Divides a robot's two cargo levels. Datum: robot's centre; x left, y rear; mm.

- 10 kg of cargo between x = ±158.
- Lower uprights end below at (±175.3, -170), (±175.3, 130). Upper ones stand at (±175.3, -156), (±175.3, 108), rear ones with 160 N. Each has two M5 threads, 16 apart along x.
- M5 door rods: (±178.1, -140), (±185, -33).
- Door screws' 7 mm bushes: (±178.1, -96), (±185, -68), true to the rods.
- The lower door slides up past the front. Its inner faces: y = -231.1; x = ±191.1 ahead of y = -168, then ±193 back to y = -161.
- Board on M3: (105, 170), (105, 214), (-121, 170), (-121, 214), (-8, 172), (-38, 197), (30, 200).
- Rear cover: M4 at x = ±140, facing y = 238, 25 below the top.
- Side skins: M4 at (±182, 155); 3 mm tongues, inner face x = ±202.5, front y = -142, slid in forward.
- M8x1 switch: (-185, -18).
- Cables: 30 mm at (135, 190), (-150, 190); 10 mm at (170, -5); sensor leads at (±166, -202).
- 300 a year.

Cargo asks little of this plate. In 3 mm 5052-H32, held along both sides, 100 N spread over a 350 mm span bends it about 1 mm. Held only at the uprights it gives somewhat more.

The upper uprights stand 14 and 22 mm away from the lower ones. That leaves room for the heads of the lower uprights' screws, which are driven from above. The offset costs 160 N x 22 mm, or 23 MPa over a strip 100 mm wide.

It is laser-cut, with two 40 mm tabs folded down at the rear for the cover. The bush seats are reamed in a jig, which sets the door screws. The rods have 0.25 mm of play all round, M5 in 5.5 mm holes, so a gauge across each rod and its door screw holds the two true while the rod is screwed tight. The threads for board and switch are tapped in the reaming jig too.

Both front corners are notched, ahead of y = -189.5 and outside x = 160.5, so the sensor leads pass. A fork in each flank, with a 3.6 mm slot open to the rear, holds a skin's tongue.

The part in FreeCAD (millimetres):

```python
"""Shelf."""

import math

import FreeCAD as App
import Part
from FreeCAD import Vector

WALL = 3  # formed and hot-bent ABS
PLATE = 3.04
SHEET = 1.9
PLATE_BEND = 4  # inside radius
CLEAR = {2: 2.4, 3: 3.4, 4: 4.5, 5: 5.5, 6: 6.6, 8: 9}  # ISO 273 medium clearance holes
CLINCH = {4: (5.4, 7.9, 2), 6: (8.7, 11, 4)}  # self-clinching nuts: hole, body, height
SIDES = (1, -1)  # left, right
CLEAT_HOLE = 30
STANDOFF = 12  # between a skin and its tab
TAB_WIDE = 40
GROMMET_HOLE = 30
CAB_HALF = 215
CAB_REAR = 253
FRAME_HALF, FRAME_NOSE, FRAME_END, FRAME_STEP = 197, 189.5, 228, -157
FRAME_TAB_X, FRAME_TAB_HIGH, FRAME_TAB_SCREW = 140, 34, 25
FRAME_TAB_FACE = CAB_REAR - WALL - STANDOFF
LINER_HALF = 161
UPRIGHT, UPRIGHT_HOLES = (28.575, 11.112), 16  # the front ones are the doorway's jambs, and leave a slot under 12
UPRIGHT_X = LINER_HALF + UPRIGHT[0] / 2
UPRIGHT_Y = ((-170, 130), (-156, 108))  # for each level
KEYHOLE_SLIDE = 8
SKIN_CLEAT_Y = 155
SKIN_BAR, SKIN_BAR_Y = (9.525, 19.05), -142  # stiffens a side skin's front edge where the door's arm passes; its section and front face
SKIN_BAR_X = CAB_HALF - WALL - SKIN_BAR[0]
SKIN_TONGUE, TONGUE_PLAY = (3, 8), 0.3  # at each of its ends
FORK, FORK_Y = 208.7, (SKIN_BAR_Y - 6, SKIN_BAR_Y + KEYHOLE_SLIDE - 1)  # floor and shelf each hold a tongue in a fork that is open to the rear
CURTAIN = (10, 24, 310)
CURTAIN_Y = -202
CABLE_RISERS = [(135, 190), (-150, 190)]
DOOR_BOARD_AT = (-8, 192)
DOOR_BOARD_HOLES = [(113, 22), (113, -22), (-113, 22), (-113, -22), (0, -20), (-30, 5), (38, 8)]
LOWER_INSET = 19  # the lower door lies this far behind the face
EDGE_LEAD, EDGE_LEAD_HOLE = (170, -5), 10  # where the lead of a door's sensing edges rises through the shelf
BUSH_CENTRE = 13
LOWER_ARM_X, FACE_ARM_X = CAB_HALF - LOWER_INSET - WALL - SHEET, 198  # inner face of the stiffeners' arms
LOWER_GUIDE = (LOWER_ARM_X - BUSH_CENTRE, -140)
FACE_GUIDE = (FACE_ARM_X - BUSH_CENTRE, -33)
GUIDES = [(side * x, y) for x, y in (LOWER_GUIDE, FACE_GUIDE) for side in SIDES]
FACE_SWITCH = (-FACE_GUIDE[0], -18)
DOOR_SCREW = {"face": (FACE_GUIDE[0], -68), "lower": (LOWER_GUIDE[0], -96)}  # the left one
HEAD_BUSH = (7, 5)


def pair(across, x=0, y=0):
    return [(x + side * across / 2, y) for side in SIDES]


def moved(spots, x, y):
    return [(x + u, y + v) for u, v in spots]


def rounded(corners):
    """An outline from (x, y, radius) corners, all of them square."""
    points = [Vector(x, y, 0) for x, y, radius in corners]
    edges = []
    for i, (x, y, radius) in enumerate(corners):
        corner = points[i]
        back = (points[i - 1] - corner).normalize()
        ahead = (points[(i + 1) % len(points)] - corner).normalize()
        start = corner + back * radius
        edges.append(Part.LineSegment(points[i - 1] - back * corners[i - 1][2], start).toShape())
        if radius:
            middle = corner + (back + ahead) * (radius * (1 - math.sqrt(0.5)))
            edges.append(Part.Arc(start, middle, corner + ahead * radius).toShape())
    return Part.Face(Part.Wire(edges))


def both_sides(corners):
    """The corners of the left half, then their mirror images."""
    return [*corners, *((-x, *rest) for x, *rest in reversed(corners))]


def hole_pattern(sizes):
    """Cylinders for round holes through a plate on z = 0, from {diameter: places}."""
    return [Part.makeCylinder(diameter / 2, PLATE, Vector(x, y, 0)) for diameter, spots in sizes.items() for x, y in spots]


def tab_section(root, face, tip):
    """A tab of a plate on z = 0: it begins at root, and is bent so that its outside lies at face and it ends at the height tip."""
    outside, inside = (0, PLATE) if tip > 0 else (PLATE, 0)
    section = rounded([
        (root, outside, 0),
        (face, outside, PLATE_BEND + PLATE),
        (face, tip, 0),
        (face - PLATE, tip, 0),
        (face - PLATE, inside, PLATE_BEND),
        (root, inside, 0),
    ])
    return section.rotated(Vector(0, 0, 0), Vector(1, 1, 1), 120)  # from XY to YZ


def uprights(level):
    return [(side * UPRIGHT_X, y) for side in SIDES for y in UPRIGHT_Y[level]]


def upright_screws(level):
    return [hole for spot in uprights(level) for hole in pair(UPRIGHT_HOLES, *spot)]


def lead_screws():
    return [(side * x, y) for x, y in DOOR_SCREW.values() for side in SIDES]


def skin_screws():
    return pair(2 * (CAB_HALF - WALL - CLEAT_HOLE), y=SKIN_CLEAT_Y)


def fork_outline():
    """The corners of the left fork; its mouth flares to lead the tongue in."""
    (front, rear), inner, outer, root = FORK_Y, SKIN_BAR_X - TONGUE_PLAY, SKIN_BAR_X + SKIN_TONGUE[0] + TONGUE_PLAY, SKIN_BAR_Y - 1
    return [(FRAME_HALF, front, 2), (FORK, front, 2), (FORK, rear, 0), (outer, rear, 2), (outer, root, 1), (inner, root, 1), (inner, rear, 2), (FRAME_HALF, rear, 2)]


def frame_plate(way, holes, forks=True):
    """A plate on z = 0 whose rear edge carries two tabs, bent up (way 1) or down; those above the floor are notched for the light curtains' leads."""
    flank = [(FRAME_NOSE, -FRAME_END, 50), (FRAME_NOSE, FRAME_STEP, 0), (FRAME_HALF, FRAME_STEP, 4), *fork_outline() * forks, (FRAME_HALF, FRAME_END, 30)]
    outline = rounded(both_sides(flank))
    base = 0 if way > 0 else PLATE
    section = tab_section(FRAME_END - 5, FRAME_TAB_FACE, base + way * FRAME_TAB_HIGH)
    tabs = [section.translated(Vector(side * FRAME_TAB_X - TAB_WIDE / 2, 0, 0)).extrude(Vector(TAB_WIDE, 0, 0)) for side in SIDES]
    plate = outline.extrude(Vector(0, 0, PLATE)).multiFuse(tabs).removeSplitter()

    cuts = hole_pattern({GROMMET_HOLE: CABLE_RISERS} | holes)
    if way < 0:
        for side in SIDES:
            x = side * (LINER_HALF + CURTAIN[1] - 0.5)
            y = CURTAIN_Y - CURTAIN[1] / 2
            corner = Vector(x - CURTAIN[1], y - CURTAIN[1] - 0.5, 0)
            cuts.append(Part.makeBox(2 * CURTAIN[1], 2 * CURTAIN[1] + 1, PLATE, corner))
    for x, z in pair(2 * FRAME_TAB_X, y=base + way * FRAME_TAB_SCREW):
        cuts.append(Part.makeCylinder(CLINCH[4][0] / 2, PLATE, Vector(x, FRAME_TAB_FACE - PLATE, z), Vector(0, 1, 0)))
    return plate.cut(cuts)


clear = {CLEAR[5]: GUIDES + upright_screws(0) + upright_screws(1), HEAD_BUSH[0]: lead_screws(), EDGE_LEAD_HOLE: [EDGE_LEAD]}

result = frame_plate(-1, clear | {3: moved(DOOR_BOARD_HOLES, *DOOR_BOARD_AT), CLINCH[4][0]: skin_screws(), 8: [FACE_SWITCH]})
Part.show(result)
```
